An undriven sprayer wheel needs a rotating axle in a hub tube; all distances run outward from the leg's centreline. Two 25 × 52 × 15 bearings lie at −50 to −35 and 30 to 45 mm with a spacer between their inner rings, a seal for a 32 mm shaft runs at 47 to 54 mm, and a closed cap limits the inner end at −80 mm. The wheel's 50 mm long hub, with a 25 mm bore and a way for an 8 × 7 × 40 key, is centred at 85 mm and held from outside by an M10 bolt, while the tyre brings 750 N upward and 200 N sideways at 425 mm radius, in mud and water; we need 200 a year.

Everything on this axle is round and in line, so it is turned from C45 bar, 186 mm long.

A 32 mm collar from 45 to 60 mm does three jobs: the outer bearing stops on one side, the wheel hub on the other, and the seal runs on its ground surface. Inboard, the 25 mm journal ends at −49 mm, 1 mm short of the bearing's face, so that an M16 nut and washer clamp the rings and not the axle. The thread ends at −78 mm, clear of the cap.

The wheel seat stops at 108 mm, 2 mm inside the hub's outer face, so the end bolt pulls the hub tight. Its M10 thread is 24 mm deep.

Near the keyseat the load makes 750 × 0.025 + 200 × 0.425 = 104 N m. With the 4 mm deep seat about 1,250 mm³ remains, which gives 83 MPa.

The part in CadQuery (millimetres):

```python
"""Stub axle."""

import cadquery as cq

EDGE = 0.5  # lead-in chamfer of turned and bored pieces
PITCH = {3: 0.5, 4: 0.7, 5: 0.8, 6: 1, 8: 1.25, 10: 1.5, 12: 1.75, 16: 2}  # ISO 261
KEYS = {5: (5, 3, 2.3), 6: (6, 3.5, 2.8), 8: (7, 4, 3.3)}  # DIN 6885, by width: height, depth in the shaft, depth in the hub
TRACK = 1250
LEG_X = 540
WHEEL_OUT = TRACK / 2 - LEG_X
HUB_L = 50
WHEEL_BORE = 25
WHEEL_KEY = (8, 40)
HUB_SEAL = (32, 52, 7)
WHEEL_SEAT = WHEEL_OUT - HUB_L / 2
SHAFT_END = WHEEL_OUT + HUB_L / 2 - 2
STUB_AXLE = [(16, -78, -49), (25, -49, 45), (HUB_SEAL[0], 45, WHEEL_SEAT), (24.96, WHEEL_SEAT, SHAFT_END)]
STUB_RELIEF, END_THREAD = (13, -53.15, -49), 24


def keyseat(key, shaft_d, z):
    """The seat of a DIN 6885 key in the +x side of a shaft."""
    width, length = key
    floor = shaft_d / 2 - KEYS[width][1]
    return cq.Workplane("YZ", origin=(floor, 0, z)).slot2D(length, width, 90).extrude(width)


(d1, a1, b1), (d2, a2, b2), (d3, a3, b3), (d4, a4, b4) = STUB_AXLE
relief_d, relief_low, relief_high = STUB_RELIEF

axle = (
    cq.Workplane("XZ")
    .polyline([
        (0, a1),
        (d1 / 2 - EDGE, a1),
        (d1 / 2, a1 + EDGE),
        (d1 / 2, relief_low),
        (relief_d / 2, relief_low),
        (relief_d / 2, relief_high),
        (d2 / 2 - EDGE, a2),
        (d2 / 2, a2 + EDGE),
        (d2 / 2, b2),
        (d3 / 2 - EDGE, a3),
        (d3 / 2, a3 + EDGE),
        (d3 / 2, b3 - EDGE),
        (d3 / 2 - EDGE, b3),
        (d4 / 2, a4),
        (d4 / 2, b4 - EDGE),
        (d4 / 2 - EDGE, b4),
        (0, b4),
    ])
    .close()
    .revolve(360, (0, 0, 0), (0, 1, 0))
)
axle = axle.cut(keyseat(WHEEL_KEY, WHEEL_BORE, WHEEL_OUT - 1))

# a blind tapped hole, with three pitches of drilled hole under its thread
end = cq.Workplane("XY", origin=(0, 0, SHAFT_END))
axle = axle.cut(end.circle(10 / 2).extrude(-END_THREAD))
axle = axle.cut(end.circle((10 - PITCH[10]) / 2).extrude(-(END_THREAD + 3 * PITCH[10])))

result = axle
```
